- One sheet of a servo motor's stator core. Fifty make a stack 25 mm long, so 1,000,000 are needed a year.
- Around it: a frame bored to 119.82 mm, which is heated and shrunk on. The sheet is to be 120 mm across.
- Inside it: an eight-pole magnet rotor, 78.5 mm across, with 0.5 mm of running gap. At 3000 rpm the field alternates at 200 Hz.
- Twelve coils, one on each tooth, of 65 turns of 0.71 mm wire. They are wound in place by a needle 2.2 mm wide.
- Each tooth gets an insulating cap at both ends of the stack, located by a 2 mm pin at 55.5 mm radius on the tooth's centre line.
- The sheets must be joined into a solid stack before it enters the frame, with nothing proud of the outside.

A million sheets a year settle the process: a progressive die, in 0.5 mm M400-50A. Thin insulated sheets keep eddy losses down at 200 Hz.

The bore is 79.5 mm for the 0.5 mm gap. Each tooth is 11 mm wide, and the yoke is 5.15 mm deep behind the slots. Neighbouring teeth peak a third of a cycle apart, so the yoke carries at most 0.58 of a tooth's flux, at 0.58 × 11 / 5.15 = 1.24 times its density. The slots open by 2.8 mm, which gives the needle 0.3 mm on each side.

The pin holes are 2.1 mm and lie behind the teeth, where the flux divides and the yoke is 7 mm deep. Four half-round notches of 1.5 mm radius in the rim take the weld seams, so the weld stays below the 120 mm outside. They also lie behind teeth, and 1.95 mm of steel remains between notch and pin hole.

CAD program (FreeCAD, mm):

```python
"""Stator lamination."""

import FreeCAD as App
import Part
from FreeCAD import Vector
from math import cos, radians, sin, tan

TEETH = 12
HALF_PITCH = 180 / TEETH
STATOR_D = 120
STATOR_BORE = 79.5
SHEET_T = 0.5
TOOTH_W, SHOE, YOKE, SLOT_R = 11, 41.5, 53, 0.6  # from the axis: the shoe along the slot's middle, the yoke along the tooth's
LANE = 2.8  # slot opening and the way between two coils, for a needle of 2.2
WELD_NOTCH_D, WELDS, WELD_ANGLE = 3, 4, 30
STUD_R = 55.5
STUD_HOLE = 2.1


def polar(r, angle):
    return r * cos(radians(angle)), r * sin(radians(angle))


def turned(corners, angle):
    """Corners (x, y) or (x, y, radius), turned about the origin."""
    c, s = polar(1, angle)
    return [(x * c - y * s, x * s + y * c, *r) for x, y, *r in corners]


def mirrored(corners):
    """The corners' images across the x axis, in the order that closes an outline."""
    return [(x, -y, *r) for x, y, *r in corners[::-1]]


def outline(corners):
    """A closed face through corners (x, y) or (x, y, radius)."""
    points = [Vector(c[0], c[1], 0) for c in corners]
    bends = []
    for i, corner in enumerate(corners):
        p = points[i]
        if len(corner) < 3:
            bends.append([p])
            continue
        radius = corner[2]
        back = (points[i - 1] - p).normalize()
        ahead = (points[(i + 1) % len(points)] - p).normalize()
        half = back.getAngle(ahead) / 2
        start = p + back * (radius / tan(half))
        end = p + ahead * (radius / tan(half))
        middle = p + (back + ahead).normalize() * (radius / sin(half) - radius)
        bends.append([start, middle, end])
    edges = []
    for i, bend in enumerate(bends):
        edges.append(Part.LineSegment(bends[i - 1][-1], bend[0]).toShape())
        if len(bend) == 3:
            edges.append(Part.Arc(*bend).toShape())
    return Part.Face(Part.Wire(edges))


def slot_wall(inset=0):
    """The wall of a slot that lies on +x, from lip to lip by way of shoe, tooth and yoke."""
    c, s = polar(1, HALF_PITCH)
    shoe, flank, yoke, r = SHOE + inset, TOOTH_W / 2 + inset, YOKE - inset, SLOT_R - inset
    side = [(shoe, LANE / 2), (shoe, (shoe * s - flank) / c, r), *turned([(yoke, -flank, r)], HALF_PITCH)]
    return [*side, (yoke / c, 0, r), *mirrored(side)]


def slot_corners():
    """The slot, run out into the bore."""
    mouth = [(STATOR_BORE / 2 - 3, LANE / 2), (SHOE, LANE / 2, SLOT_R / 2)]
    return [*mouth, *slot_wall()[1:-1], *mirrored(mouth)]


origin, axis = Vector(0, 0, 0), Vector(0, 0, 1)

# the seams of the two round walls lie in a weld notch and in a slot
disc = Part.makeCylinder(STATOR_D / 2, SHEET_T).rotated(origin, axis, WELD_ANGLE)
bore = Part.makeCylinder(STATOR_BORE / 2, SHEET_T).rotated(origin, axis, HALF_PITCH)
lamination = disc.cut(bore)

slot = outline(slot_corners()).extrude(Vector(0, 0, SHEET_T))
cutters = [slot.rotated(origin, axis, HALF_PITCH + i * 360 / TEETH) for i in range(TEETH)]
notch = Part.makeCylinder(WELD_NOTCH_D / 2, SHEET_T, Vector(STATOR_D / 2, 0, 0))
cutters += [notch.rotated(origin, axis, WELD_ANGLE + i * 360 / WELDS) for i in range(WELDS)]
stud_hole = Part.makeCylinder(STUD_HOLE / 2, SHEET_T, Vector(STUD_R, 0, 0))
cutters += [stud_hole.rotated(origin, axis, i * 360 / TEETH) for i in range(TEETH)]
lamination = lamination.cut(cutters)

result = lamination
Part.show(result)
```
